Needed: the removable lid of a racing quadcopter, 300 a year, at low cost. Datum: over the middle of the motor square, at the lid's underside; nose to −y; mm.

- Eight M3 posts below: (±12.5, −68.7), (±15.2, −25.5), (±19, 38), (±7.8, 70).
- Two 1.5 mm bumpers on top, held by the screws of all posts but (±19, 38), follow the lid's outline. The nose bumper ends at y −21.3, and a notch in its rear edge, 18.4 mm wide at the bottom, reaches y −30.4. The tail bumper starts at about y 60 and shares the aerial hole and tie slots.
- Uprights' tabs, 3.5 × 1.5 and 1.4 high, must slip out: along y at (±14.75, −61.65) and (±14.75, −35.75); along x at (±8.5, 64).
- A battery on two 20 mm straps presses with 16 N.
- An action camera at the nose, on a 15 mm strap, presses with 10 N.
- A 14 mm lens, pivoted at y −48.7 and 15 below, tilts up 50°.
- Stay outside 127 mm propeller circles at (±81.3, ±81.3).
- Tie the battery lead at (−30.4, 0) and an aerial lead at (0, 83.5). Offer an upright 1/4-36 aerial socket at the tail.

The lens and the propellers shape the nose. The fork's 18 mm notch ends 2.3 mm ahead of the pivot, which lets the lens reach 54°. Its rounded outer corners stay 1.1 mm outside the propeller circles.

Phenolic sheet of 1.5 mm is cheap to buy and rout, and enough: 16 N at the middle of the 63.5 mm span between posts gives 17 MPa. Two slots, each 41.5 mm long, take both battery straps side by side, and a 19 × 3 mm cross slot takes the action camera's.

Tab slots have 0.05 mm of play and drilled corner reliefs, so the lid lifts off. Two ears on the right reach out to the battery lead, with a tie slot in each. At the tail are a 6.5 mm aerial hole, a notch and two tie slots. Two square-ended slots lie behind the battery.

CAD program (CadQuery, mm):

```python
"""Top plate."""

import math

import cadquery as cq

PLATE_T = 1.5  # sold to 0.1 either way: each lot is gauged, and the tab slots follow this size
M3_CLEAR = 3.2  # ISO 273 fine
SMA_D = 6.5  # takes an SMA bulkhead socket, 1/4-36
NOSE_POST, CAMERA_POST, STACK_POST, TAIL_POST = (12.5, -68.7), (15.2, -25.5), (19, 38), (7.8, 70)
TAB_W = 3.5
TAB_PLAY = 0.05  # along and across in the top plate, which lifts off for service
RELIEF_D, RELIEF_IN = 1.2, 0.5
TOP_SEAT = (TAB_W + TAB_PLAY, PLATE_T + TAB_PLAY)
SLOT_W = 3.2
LENS_R, LENS_Y = 9, -60
FORK_Y = -72.7
FORK = [(LENS_R, LENS_Y + LENS_R, LENS_R), (LENS_R, FORK_Y, 3), (18, FORK_Y, 5.5)]  # the top plate's and the nose bumper's
FORK_ROOT = (18.9, -26)
DECK_X = 23.2
DECK = [(*FORK_ROOT, 2), (DECK_X, -22, 5), (DECK_X, 41, 4), (17.2, 44, 3)]  # the battery's seat
TAIL = [(11, 75.5, 20), (6.3, 81.8, 6), (3, 82.6, 1)]  # the top plate's and the tail bumper's
TAIL_NOTCH = (0, 78.6, 2.5)
TAIL_LEAD_Y = 83.5  # middle of an aerial lead that is tied into the notch
AERIAL_Y = 72.2
STRAP_SLOT = (18.8, -10, 31.5)
TIE_W, TIE_L = 2, 2.8
DECK_TIE_Y, DECK_HOLE_Y, DECK_HOLE_D = -14.5, -20, 1.8
TAIL_TIE_R, TAIL_TIE_ANGLE = 5.4, 41
MOUNT_SLOT, MOUNT_SLOT_W, MOUNT_RELIEF_IN = (4.2, 50.4, 60.6), 2, 0.38  # two square-ended slots behind the battery
EAR = [(-DECK_X, 11.3, 2), (-29.8, 5.8, 1.6)]  # two, on the right side only
EAR_NOTCH = (-24.2, 0, 4)
LEAD_X = -30.4  # middle of the battery lead that is tied between the ears
LEAD_TIE_R, LEAD_TIE_ANGLE = 7.6, 44
BUMPER_NOTCH_Y = -30.4
CROSS_SLOT = (19, 3)  # for the action camera's strap: through the top plate, in the nose bumper's notch
CAMERA_BAY = 28  # takes a cased flight camera up to 28 mm wide, a narrower one with washers
CAMERA_Y, CAMERA_L = -48.7, 29.4
ANTENNA_Y, ANTENNA_W = 64, 20.5
CAMERA_X = (CAMERA_BAY + PLATE_T) / 2
CAMERA_TAB = (CAMERA_L - TAB_W) / 2
ANTENNA_TAB_X = (ANTENNA_W - TAB_W) / 2  # flush with the plate's sides


def pairs(*places):
    """Each place and its twin on the other side."""
    return [(side * x, y) for x, y in places for side in (1, -1)]


POSTS = pairs(NOSE_POST, CAMERA_POST, STACK_POST, TAIL_POST)


def flipped(corners):
    """The same corners on the other side, walked the other way."""
    return [(-x, y, r) for x, y, r in reversed(corners)]


def outline(corners):
    """A closed run of rounded corners."""
    points = [cq.Vector(x, y) for x, y, _ in corners]
    wire = cq.Workplane("XY")
    for i, (_, _, r) in enumerate(corners):
        corner = points[i]
        back = (points[i - 1] - corner).normalized()
        ahead = (points[(i + 1) % len(points)] - corner).normalized()
        half = back.getAngle(ahead) / 2
        reach = r / math.tan(half)
        start, end = corner + back * reach, corner + ahead * reach
        middle = corner + (back + ahead).normalized() * (r / math.sin(half) - r)
        wire = wire.lineTo(start.x, start.y) if i else wire.moveTo(start.x, start.y)
        wire = wire.threePointArc((middle.x, middle.y), (end.x, end.y))
    return wire.close()


def relieved_slot(length, width, relief_length, relief_width):
    """A square-ended slot along x, with a drilled relief at each corner."""
    reliefs = (
        cq.Workplane("XY")
        .rarray(relief_length, relief_width, 2, 2)
        .circle(RELIEF_D / 2)
        .extrude(PLATE_T)
    )
    return cq.Workplane("XY").rect(length, width).extrude(PLATE_T).union(reliefs)


def tie_slots(centre, way, radius, angle):
    """Two slots for a cable tie round the notch at centre; way points into the plate."""
    return (
        cq.Workplane("XY", origin=(*centre, 0))
        .polarArray(radius, way - angle, 2 * angle, 2)
        .slot2D(TIE_L, TIE_W, 90)
        .extrude(PLATE_T)
    )


ears = [*EAR, EAR_NOTCH, *[(x, -y, r) for x, y, r in reversed(EAR)]]
front, rear = FORK + DECK[:2], [*DECK[2:], *TAIL]
top = outline([*front, *rear, TAIL_NOTCH, *flipped(rear), *ears, *flipped(front)]).extrude(PLATE_T)

# straps, ties and aerial
x, start, end = STRAP_SLOT
top = (
    top.pushPoints(pairs((x, (start + end) / 2)))
    .slot2D(end - start, SLOT_W, 90)
    .cutBlind(PLATE_T)
    .pushPoints([(0, BUMPER_NOTCH_Y + CROSS_SLOT[1] / 2)])
    .slot2D(*CROSS_SLOT)
    .cutBlind(PLATE_T)
    .pushPoints(pairs((x, DECK_TIE_Y)))
    .slot2D(TIE_L, TIE_W, 90)
    .cutBlind(PLATE_T)
    .pushPoints([(0, AERIAL_Y)])
    .circle(SMA_D / 2)
    .cutBlind(PLATE_T)
    .cut(tie_slots((LEAD_X, 0), 0, LEAD_TIE_R, LEAD_TIE_ANGLE))
    .cut(tie_slots((0, TAIL_LEAD_Y), -90, TAIL_TIE_R, TAIL_TIE_ANGLE))
)

x, start, end = MOUNT_SLOT
mount = relieved_slot(
    end - start, MOUNT_SLOT_W, end - start - 2 * MOUNT_RELIEF_IN, MOUNT_SLOT_W - 2 * MOUNT_RELIEF_IN
).rotate((0, 0, 0), (0, 0, 1), 90)
for place in pairs((x, (start + end) / 2)):
    top = top.cut(mount.translate((*place, 0)))

# seats of the camera and antenna plates, under the bumpers
length, width = TOP_SEAT
antenna_seat = relieved_slot(length, width, length - 2 * RELIEF_IN, width)
camera_seat = antenna_seat.rotate((0, 0, 0), (0, 0, 1), 90)
for place in pairs((CAMERA_X, CAMERA_Y - CAMERA_TAB), (CAMERA_X, CAMERA_Y + CAMERA_TAB)):
    top = top.cut(camera_seat.translate((*place, 0)))
for place in pairs((ANTENNA_TAB_X, ANTENNA_Y)):
    top = top.cut(antenna_seat.translate((*place, 0)))

top = (
    top.pushPoints(POSTS)
    .circle(M3_CLEAR / 2)
    .cutBlind(PLATE_T)
    .pushPoints(pairs((STRAP_SLOT[0], DECK_HOLE_Y)))
    .circle(DECK_HOLE_D / 2)
    .cutBlind(PLATE_T)
)

result = top
```
